- Rear half of the cover round a toy-sized robot's shoulder bracket. One shape should serve both arms.
- Datum: the arm's roll axis, which runs fore and aft. u is outward, v is up, z is to the rear, in mm.
- Bracket: rear cheek with its outer face at z = 21.5, rounded to radius 10 about the axis; web at u = -24, 25 high. A boss at (-17.5, 0) stands to z = 22.6 and has a 1.6 pilot hole.
- Front half: meets this one at z = 0, with 1.6 pilot holes at (-21.3, ±16).
- Upper arm: swings from 0 to 120 degrees inside the bracket, up to z = 17.6.
- Chest: its side is at u = -27.9, and the whole shoulder turns against it. An 18 mm drive horn comes through on the u axis, with a flat lead 4.8 wide behind it at z = 12.6.
- Loads: handling and falls only.
- 4,000 a year.

Only knocks load this cover, so it is moulded ABS with a 1.5 mm wall. It is symmetrical about v = 0, and one mould therefore makes both shoulders.

Seen from behind, it tapers from a 40.8 mm high inner end at u = -26.1 to a 15.2 mm radius round the roll axis. The inner end clears the chest by 1.8 mm. The crowned back peaks at z = 26 and passes over the cheek and its boss.

From u = -17.5 outward everything below z = 18.3 is open, which leaves the arm 0.7 mm to swing past. The inner wall has half of a 19 mm hole for the horn, and a slot that runs on to z = 16.5 for the lead. The slot narrows with its draft and is about 5.6 mm wide at the lead.

Two hollow posts take screws into the front half, and a third seats on the cheek's boss. All three heads sink into 4.6 mm wells at the back, out of sight from the front.

Behind each of the two long posts the corner is filled solid, from the post to the walls. A round post alone would leave a slit up to 0.25 mm wide and 9 mm deep between itself and the rounded corner of the wall, and the mould's steel would be too thin there to last.

CAD program (FreeCAD, mm):

```python
"""Shoulder back."""

import math
import FreeCAD as App
import Part
from FreeCAD import Vector


def about(u, v, r):
    """In an outline: an arc of radius r about this centre. Other entries are corners, (u, v, radius)."""
    return (u, v, r, "centre")


HORN_FACE = 18.5
CLEAR = 2.3
POCKET_D = 4.6
POST_D, POCKET_POST_D, POST_FLOOR, POST_DRAFT = 4.1, 6.6, 1.5, 0.6
CHEEK = 3
ARM_YOKE_PILOT, ARM_YOKE_BOSS = 17.5, 1.1
WALL = 1.5
DRAFT = 1
SHUT = 3
FORK = 18.3
HORN_HOLE = 19
SHOULDER_COVER = [(-26.1, 21.3, 3.6), (-26.1, -21.3, 3.6), about(0, 0, 15.2)]
SHOULDER_CROWN, SHOULDER_EDGE, SHOULDER_OPEN = (26, -10, 0, 260, 190), 3, -17.5
SHOULDER_SCREWS = [(-21.3, -16), (-21.3, 16)]


def outline(entries, inset=0.0, z=0.0):
    """A closed outline of lines and tangent arcs, anticlockwise, moved inward by inset."""
    centres, lines, spans = [Vector(e[0], e[1], z) for e in entries], [], []
    radii = [e[2] if len(e) == 4 else 0 for e in entries]
    for k, a in enumerate(centres):
        n = (k + 1) % len(entries)
        gap = centres[n] - a
        heading = math.atan2(gap.y, gap.x) + math.asin((radii[k] - radii[n]) / gap.Length)
        way = Vector(math.cos(heading), math.sin(heading), 0)
        out = Vector(way.y, -way.x, 0)
        lines.append((a + out * (radii[k] - inset), way, out, heading))
    for k, entry in enumerate(entries):
        (p, way, out, heading), (q, _, next_out, next_heading) = lines[k - 1], lines[k]
        turn = (next_heading - heading) % math.tau
        if len(entry) == 4:
            centre, r = centres[k], entry[2] - inset
        else:
            turn -= math.tau * (turn > math.pi)
            side = math.copysign(1, turn)
            r = side * max(entry[2] - side * inset, 0.2) if entry[2] else 0
            centre = p + way * ((q - p).dot(next_out) / way.dot(next_out) - r * math.tan(turn / 2)) - out * r
        middle = Vector(math.sin(heading + turn / 2), -math.cos(heading + turn / 2), 0)
        spans.append((centre + out * r, centre + middle * r, centre + next_out * r, r))
    edges = []
    for (start, middle, end, r), after in zip(spans, spans[1:] + spans[:1]):
        if r:
            edges.append(Part.Arc(start, middle, end).toShape())
        edges.append(Part.LineSegment(end, after[0]).toShape())
    return Part.Wire(edges)


def oblong(u0, u1, v0, v1, r=0):
    return [(u1, v0, r), (u1, v1, r), (u0, v1, r), (u0, v0, r)]


def centred(wide, high, r=0, u=0, v=0):
    return oblong(u - wide / 2, u + wide / 2, v - high / 2, v + high / 2, r)


def prism(entries, z0, z1, draft, inset=0.0):
    """The outline drawn from z0 to z1, narrowing by the draft."""
    end_inset = inset + (z1 - z0) * math.tan(math.radians(draft))
    return Part.makeLoft([outline(entries, inset, z0), outline(entries, end_inset, z1)], True, True)


def pin(at, d, z0, z1, draft=0.0):
    """A round post or hole along z, d across at z0 and widening toward z1."""
    place, long = Vector(at[0], at[1], z0), z1 - z0
    if not draft:
        return Part.makeCylinder(d / 2, long, place)
    return Part.makeCone(d / 2, d / 2 + long * math.tan(math.radians(draft)), long, place)


def dome(crown):
    """The height of a crown over (u, v)."""
    high, cu, cv, ru, rv = crown
    return lambda u, v: high - (u - cu) ** 2 / (2 * ru) - (v - cv) ** 2 / (2 * rv)


def under(height, entries, inset=0.0, margin=3.0):
    """All that lies under a crowned surface, or inset below it, over an outline."""
    box = outline(entries).BoundBox

    def spot(i, j):
        u = box.XMin - margin + (box.XLength + 2 * margin) * i / 10
        v = box.YMin - margin + (box.YLength + 2 * margin) * j / 10
        w = height(u, v)
        return Vector(u, v, w - inset * math.hypot(1, (height(u + 0.01, v) - w) * 100, (height(u, v + 0.01) - w) * 100))

    surface = Part.BSplineSurface()
    surface.approximate(
        Points=[[spot(i, j) for i in range(11)] for j in range(11)],
        DegMin=3, DegMax=4, Continuity=0, Tolerance=0.01)
    return surface.toShape().extrude(Vector(0, 0, -150))


def pad(entries, height, edge, inset=0.0, base=0.0, draft=DRAFT):
    """A cover's body: a drafted wall from base up to a flat or crowned face, with a round edge. With inset: the room inside it."""
    sunk = 1.0 if inset else 0.0
    start = inset - sunk * math.tan(math.radians(draft))
    if callable(height):
        box = outline(entries).BoundBox
        peak = max(height(box.Center.x, box.YMin + box.YLength * k / 10) for k in range(11))
        body = prism(entries, base - sunk, peak + 2, draft, start).common(under(height, entries, inset)).Solids[0]
    else:
        body = prism(entries, base - sunk, height - inset, draft, start)
    top = max(body.Faces, key=lambda face: face.CenterOfMass.z)
    return body.makeFillet(edge - inset, top.Edges)


def pocket_post(at, tip, top=50):
    # the cone's seam is turned to -x, into the corner post
    return pin(at, POCKET_POST_D, tip, top, POST_DRAFT).rotated(Vector(at[0], at[1], 0), Vector(0, 0, 1), 180)


def pocket(at, tip, floor=POST_FLOOR, top=52):
    """The well for a screw's head in a post that ends at tip, and its hole."""
    return [pin(at, POCKET_D, tip + floor, top, POST_DRAFT), pin(at, CLEAR, tip - 0.5, tip + floor + 0.5)]


def notch(u, v, wide, high, long=8):
    """A cable's way through a wall, open to the parting."""
    return pad(centred(long, wide, 2, u, v), high, 1, base=-1, draft=SHUT)


CHEEK_BOSS = HORN_FACE + CHEEK + ARM_YOKE_BOSS


def shoulder_skin(inset=0.0):
    return pad(SHOULDER_COVER, dome(SHOULDER_CROWN), SHOULDER_EDGE, inset)


def shoulder_openings():
    return [
        prism(oblong(SHOULDER_OPEN, 24, -28, 28), -1, FORK, DRAFT),
        Part.makeCylinder(HORN_HOLE / 2, 6, Vector(-30, 0, 0), Vector(1, 0, 0)),
        notch(-26, 0, 7, 16.5, 6),
    ]


def corner_post(at):
    """It fills the corner of the shoulder behind a screw, so that no thin steel stands there."""
    return prism(centred(3 * POST_D, 3 * POST_D, POST_D / 2, at[0] - POST_D, at[1] + math.copysign(POST_D, at[1])), 0, 30, -POST_DRAFT)


cheek_screw = (-ARM_YOKE_PILOT, 0)
posts = [pocket_post(at, 0) for at in SHOULDER_SCREWS]
posts += [corner_post(at) for at in SHOULDER_SCREWS]
posts.append(pocket_post(cheek_screw, CHEEK_BOSS))

cover = shoulder_skin().cut(shoulder_skin(WALL).cut(posts)).removeSplitter()
cover = cover.cut(shoulder_openings()).removeSplitter()
holes = pocket(cheek_screw, CHEEK_BOSS)
for at in SHOULDER_SCREWS:
    holes += pocket(at, 0)
cover = cover.cut(holes).removeSplitter()

result = cover
Part.show(result)
```
